Design the outer grip of a locking power connector on the end of a PVC-jacketed cord, twisted by hand, dropped on floors and pulled with 156 N. Measured from the mating face, it joins a hard insert with a 40 mm head up to 6 mm, then 34 mm across up to 30 mm, with three flats 1.5 mm deep between 11 and 25 mm; next comes a soft PVC inner moulding, 32 mm across, with three 3.5 mm grooves and a domed end that meets the 16 mm jacket at 54 mm. The head's face must stay clean, the material must be self-extinguishing, and 24,000 are needed a year.

Flexible, self-extinguishing PVC is moulded straight over the insert, the inner moulding and the cord. It survives drops and fuses to the PVC beneath it.

The skin starts behind the head, at 6 mm, so the mould shuts off on hard plastic and no melt reaches the face. Its 40 mm outside is flush with the head. That gives walls of 3 mm over the insert, 4.5 mm at the flats and 4 mm over the inner moulding. Filling the flats locks it against twist and pull.

A dome leads to a neck that tapers to 21 mm across at 75 mm. The neck grips about 21 mm of jacket, so a 156 N pull shears the bond at 156 / (π x 16 x 21) = 0.15 MPa.

Six ring ribs, 0.7 mm high, give the fingers hold along the cord. They would catch in a mould that opened endways, so it splits along the axis.

CAD program (CadQuery, mm):

```python
"""Connector skin."""

from math import atan2, cos, degrees, radians, sin, sqrt
import cadquery as cq

draft = 1
cord_d = 16
wire_d = 3.5
wire_r = 2.6
body_d, body_l, dome_z, neck_d, neck_end_d = 40, 75, 40, 22.5, 21
rib_r, rib_pitch, rib_groups = 0.7, 4, (7, 22)
ribs = [first + k * rib_pitch for first in rib_groups for k in range(3)]
head_l, core_d, core_l, flat_l, flat_depth = 6, 34, 30, 14, 1.5
slot_r = 11.1
contact_z = 27.5
crimp_d = 4.2
crimp_l = 10
jacket_z, premould_r, pot_d, hub_r, groove_w, groove_zs = 50, 16, 6.4, 7, 3.5, (34.5, 40.5, 46.5)
crimp_lean, pair_lean = [degrees(atan2(share * (slot_r - wire_r), jacket_z - contact_z)) for share in (1, 0.5)]
crimp = cq.Plane.XY(origin=(slot_r, 0, contact_z)).rotated((0, -crimp_lean, 0))


def core_body():
    """The outside of a connector's core. Three flats set it square in the first mould, and lock the skin to it against pull and twist."""
    flats = (
        cq.Workplane("XY", origin=(0, 0, (head_l + core_l) / 2))
        .polarArray(core_d / 2, 60, 360, 3)
        .box(2 * flat_depth, core_d, flat_l)
    )
    head = cq.Workplane("XY").circle(body_d / 2).extrude(head_l)
    return cq.Workplane("XY").circle(core_d / 2).extrude(core_l).union(head).cut(flats)


def cord_end():
    """What the two shots are moulded round behind the core: crimps, cores and jacket."""
    end = cq.Workplane("XY", origin=(0, 0, jacket_z)).circle(cord_d / 2).extrude(body_l - jacket_z + 20)
    wire = (
        cq.Workplane(crimp).circle(crimp_d / 2).extrude(crimp_l)
        .union(cq.Workplane(crimp).circle(wire_d / 2).extrude(jacket_z - contact_z + wire_d))
    )
    for angle in (0, 120, 240):
        end = end.union(wire.rotate((0, 0, 0), (0, 0, 1), angle))
    return end


def premould_body():
    body = (
        cq.Workplane("XZ")
        .moveTo(0, core_l)
        .lineTo(premould_r, core_l)
        .lineTo(premould_r, dome_z)
        .threePointArc(
            (premould_r * cos(radians(45)), dome_z + premould_r * sin(radians(45))),
            (0, dome_z + premould_r),
        )
        .close()
        .revolve(360, (0, 0, 0), (0, 1, 0))
    )
    # grooves, crossed by a web that holds two of the cores
    grooves = (
        cq.Workplane("XZ")
        .pushPoints([(0, z) for z in groove_zs])
        .rect(body_d, groove_w)
        .extrude(premould_r + 1, both=True, taper=-draft)
    )
    web = (
        cq.Workplane("XZ", origin=(-slot_r / 2, 0, contact_z))
        .transformed(rotate=(0, 0, -pair_lean))
        .rect(pot_d, body_l)
        .extrude(premould_r + 1, both=True, taper=draft)
    )
    # a sleeve round the third, and a hub where they meet
    sleeve = cq.Workplane(crimp).circle(pot_d / 2).extrude(jacket_z - contact_z)
    hub = cq.Workplane("XY", origin=(0, 0, groove_zs[-1])).circle(hub_r).extrude((groove_w + 2) / 2, both=True)
    return body.cut(grooves.cut(web)).union(sleeve).union(hub)


neck_z = dome_z + sqrt((body_d / 2) ** 2 - (neck_d / 2) ** 2)  # where the dome meets the neck
skin = (
    cq.Workplane("XZ")
    .moveTo(0, head_l)
    .lineTo(body_d / 2, head_l)
    .lineTo(body_d / 2, dome_z)
    .threePointArc(
        (body_d / 2 * cos(radians(30)), dome_z + body_d / 2 * sin(radians(30))),
        (neck_d / 2, neck_z),
    )
    .lineTo(neck_d / 2, dome_z + body_d / 2)
    .lineTo(neck_end_d / 2, body_l)
    .lineTo(0, body_l)
    .close()
    .revolve(360, (0, 0, 0), (0, 1, 0))
)
rib_rings = (
    cq.Workplane("XZ")
    .pushPoints([(body_d / 2, z) for z in ribs])
    .circle(rib_r)
    .revolve(360, (0, 0, 0), (0, 1, 0))
)
skin = skin.union(rib_rings)
for inside in (core_body(), premould_body(), cord_end()):
    skin = skin.cut(inside)

result = skin
```
